A 7 kg battery is lowered by hand into a tray on top of a building-site robot, often in gloves and bad light. Upright aluminium walls stand at both ends of it. Each needs a soft lining that guides the battery in and then stops it rattling.

- Battery face toward the wall: 156 mm long, flat.
- Gap between wall and seated battery: 3.5 mm.
- Two latches, one on each long side, hook over screw heads on the seated battery with 0.1 mm of play each way.
- The wall is 38 mm high. Its lowest 4 mm is a bend; above that it is flat.
- The battery may arrive 2.5 mm off centre.
- Side shock: 3 g, about 200 N.
- Rain, grit, oily hands, hundreds of battery swaps.
- 600 a year.

The lining is rubber: it damps knocks and doesn't scratch the battery. I choose NBR for the oily hands.

At 3 mm thick it leaves 0.5 mm of play, so the battery drops in without sticking. With that play at both ends the linings alone don't stop a rattle: the battery could still slide 1 mm between them. The two latches cut that to 0.2 mm, but there metal knocks on metal before the battery reaches the rubber. So the lining as drawn misses the need to stop the rattle. One thick enough to grip would make the battery stick, so the latches must change: they must draw the battery down as they shut, until their hooks sit tight on the screw heads. The strip is 156 mm long, like the battery's face, and 30 mm high. It ends level with the wall's top and starts 8 mm up, clear of the bend, so it can be glued flat.

Over the top 10 mm the strip tapers from 3 to 0.6 mm. That opens the mouth by 2.4 mm, and with the play the battery finds its way in from 2.9 mm aside. A side shock meets the latches first, so they and their screws must bear the 200 N between them. If they give by 0.4 mm, the remaining 20 mm at full thickness catches the battery: 200 / (156 × 20) = 0.06 MPa, which is gentle for rubber.

Because the section is the same all along, the piece is simply cut off a bevelled strip and needs no mould.

The part in FreeCAD (millimetres):

```python
"""Tray liner. Its glued back lies on z = 0; y points up the wall, from the strip's middle, 23 above the wall's foot."""

import FreeCAD as App
import Part
from FreeCAD import Vector

RUBBER_T = 3
BATTERY = (156, 304, 86)
TRAY_H = 38
LINER_H, LINER_LEAD_IN = TRAY_H - 8, (2.4, 10)  # the liners' tops are bevelled, so the battery finds its seat from 2.9 aside


def liner_section():
    """(height, thickness) of the rubber strip that lines the tray."""
    return [(-LINER_H / 2, 0), (LINER_H / 2, 0), (LINER_H / 2, RUBBER_T - LINER_LEAD_IN[0]), (LINER_H / 2 - LINER_LEAD_IN[1], RUBBER_T), (-LINER_H / 2, RUBBER_T)]


length = BATTERY[0]

points = [Vector(-length / 2, y, z) for y, z in liner_section()]
section = Part.Face(Part.makePolygon(points + points[:1]))

result = section.extrude(Vector(length, 0, 0))
Part.show(result)
```
